Above the nozzles in an air shower's wall, a hinged door of 840 x 310 in 1.5 mm sheet covers an opening of 770 x 240. Four strips on the wall seal it. Design the long one, used at top and bottom.

From the opening's centre, the long strips' centrelines lie at y ±130. Two upright strips, 9 wide and 251 long, stand between them at x ±395. The long strips should end flush with the uprights' outer edges. The shut door stops on rubber buffers with its back 5 from the wall, give or take the sheet's waviness. A single quarter-turn lock holds it, so the seal may push only lightly.

While the blowers run, the space behind the door is under slight suction. The door is wiped daily with detergent or alcohol, and the room has 5 to 40 °C. 300 showers are built a year, with two such doors each. That makes 1200 strips a year.

A solid strip squeezed into a 5 mm gap would push the thin door off the wall between its lock and hinge. A lip only bends, so I use a V profile: a foot 9 wide, and a lip of 1.2 that leans at 40° and stands 7 high when free. The door bends it by 2, which also takes up waves in the sheet. I estimate about 2 N for each metre, still to be tested.

The lip is rooted at the edge beside the opening, and the V opens outward. With suction behind the door, the room's air enters the V and presses the lip against the door, so it seals better as the blowers run.

The section is constant, so it is extruded in EPDM sponge, which stands up to detergent and alcohol, and has an adhesive foot. Both ends are mitred at 45°, from 799 at the outer edge to 781 beside the opening: 790 between the uprights' centrelines, plus or minus half a width at each end. Square ends would leak: the uprights would butt only against the strip's foot, 1.2 high, and above that its lip leans away from their ends, which would leave a wedge about 8 wide and 4 high open under the door. The mitres close only against uprights cut likewise, so I ask their designer for 45° ends too, from 269 at the outer edge to 251 beside the opening, instead of 251 throughout. The corners are glued.

The part in OpenSCAD (millimetres):

```openscad
// Service gasket. It runs along z, from its middle; +x looks toward the opening, and -y toward the door.

$fn = 96;

SEAL_W = 9;
SEAL_H = 7;
SEAL_WALL = 1.2;
SEAL_LEAN = 40;
SERVICE_SEAL = [790, 260];

size = SERVICE_SEAL[0] + 2 * SEAL_W;  // before the mitres are cut

// A V profile: its foot lies on y = 0, and its lip leans in from the edge on +x.
module seal_section() {
    edge = SEAL_W / 2;
    tip = edge - (SEAL_H - SEAL_WALL) / tan(SEAL_LEAN);
    polygon([
        [edge, 0],
        [-edge, 0],
        [-edge, -SEAL_WALL],
        [edge - SEAL_WALL / sin(SEAL_LEAN), -SEAL_WALL],
        [tip - SEAL_WALL * sin(SEAL_LEAN), SEAL_WALL * cos(SEAL_LEAN) - SEAL_H],
        [tip, -SEAL_H],
        [edge, -SEAL_WALL]
    ]);
}

// What the mitres leave: 799 at the outer edge and 781 beside the opening. They cross the middle of the foot on the uprights' centrelines.
module between_mitres() {
    half = SERVICE_SEAL[0] / 2;
    rotate([90, 0, 0])
        linear_extrude(height = 3 * SEAL_H, center = true)
            polygon([
                [-SEAL_W, -half - SEAL_W],
                [SEAL_W, SEAL_W - half],
                [SEAL_W, half - SEAL_W],
                [-SEAL_W, half + SEAL_W]
            ]);
}

intersection() {
    linear_extrude(height = size, center = true)
        seal_section();
    between_mitres();
}
```
